Two thin rods bend the end joint of each digit in a prosthetic hand, one on each side, and hang on a cross pin at either end. We need that pin, 400 a year. From its middle, it sits in 2 mm holes: at the knuckle in two aluminium ears, each from 2.2 to 4.3 mm out, and at the tip end in a solid plastic block that reaches 4.5 mm to each side. The rods, 0.8 mm thick with 2.02 mm eyes, lie from 6.7 to 7.5 mm and must stay on but come off for service. At the knuckle the same pin is also the open finger's stop: leaning on the finger's pad with 60 N presses about 500 N on each side, centred 5.65 mm out. Each rod pulls with up to 190 N, at the knuckle partly against that push. Hands sweat, and nothing is sealed.

The stop load decides the material. It acts 1.35 mm outside an ear, which bears hardest at its edge and on average a third of its 2.1 mm further in. So each side bends with 500 x 2.05 = 1025 N mm, and a 2 mm pin has a section of only 0.77 mm3: about 1330 MPa. At the tip end the soft block bears along its whole length, and a rod gives less, 190 x 4.85 = 920 N mm. I use 42CrMo4, turned with stock on the shank, hardened to 48 HRC and ground to 1.99 mm so that it slips in. At that hardness it yields near 1400 MPa: the pin holds, but with little to spare, so softer ones must be rejected. Blackening gives a little protection from sweat.

A 3 mm head keeps one rod on. At the other end a 1.5 mm groove takes a standard DIN 6799 clip, so the rods come off without drilling. Head and clip stand 15.2 mm apart, which leaves each rod 0.1 mm of side play. The groove lies outside the rods, where the pin carries no bending. One pin serves both ends of the rods.

CAD program (build123d, mm):

```python
"""Anchor pin. One at each end of a pair of rods: its head and a clip keep them on. Hardened, it bears 60 N on the pad of an open finger.
The origin lies under the head, with z toward the clip; the middle between head and clip is at z = ANCHOR_HALF."""

import math
from build123d import *

GROUND = 0.01
PIN_D = 2
ANCHOR_HALF = 7.6
CLIP_GROOVE = 1.5
CLIP_T = 0.4


def closed(corners):
    """A face through corners that are a point, or an arc as three points."""
    edges = []
    for here, after in zip(corners, corners[1:] + corners[:1]):
        if len(here) == 3:
            edges.append(Edge.make_three_point_arc(*here))
        if (Vector(here[-1]) - Vector(after[0])).length > 1e-6:
            edges.append(Edge.make_line(here[-1], after[0]))
    return Face(Wire(edges))


def outline(*points):
    """A polygon; a third number rounds that corner."""
    corners = []
    for k, p in enumerate(points):
        at = Vector(p[:2])
        if len(p) == 2 or not p[2]:
            corners.append([at])
            continue
        u, v = ((Vector(q[:2]) - at).normalized() for q in (points[k - 1], points[(k + 1) % len(points)]))
        half = math.acos(u.dot(v)) / 2
        corners.append([at + u * (p[2] / math.tan(half)), at + (u + v).normalized() * (p[2] / math.sin(half) - p[2]), at + v * (p[2] / math.tan(half))])
    return closed(corners)


def turned(*profile):
    """A body of revolution about z through (diameter, z)."""
    revolve(Plane.XZ * outline(*[(d / 2, z) for d, z in profile]), Axis.Z)


ANCHOR_PIN_L = 2 * ANCHOR_HALF + 1.2
ANCHOR_PIN = [(3, -0.6), (3, 0), (PIN_D - GROUND, 0), (PIN_D - GROUND, ANCHOR_PIN_L - 0.3), (PIN_D - 0.5, ANCHOR_PIN_L)]

z0, z1 = 2 * ANCHOR_HALF, 2 * ANCHOR_HALF + CLIP_T + 0.05
with BuildPart() as p:
    turned((0, ANCHOR_PIN[0][1]), *ANCHOR_PIN[:3], (PIN_D - GROUND, z0), (CLIP_GROOVE, z0), (CLIP_GROOVE, z1), (PIN_D - GROUND, z1), *ANCHOR_PIN[3:], (0, ANCHOR_PIN_L))

result = p.part
```
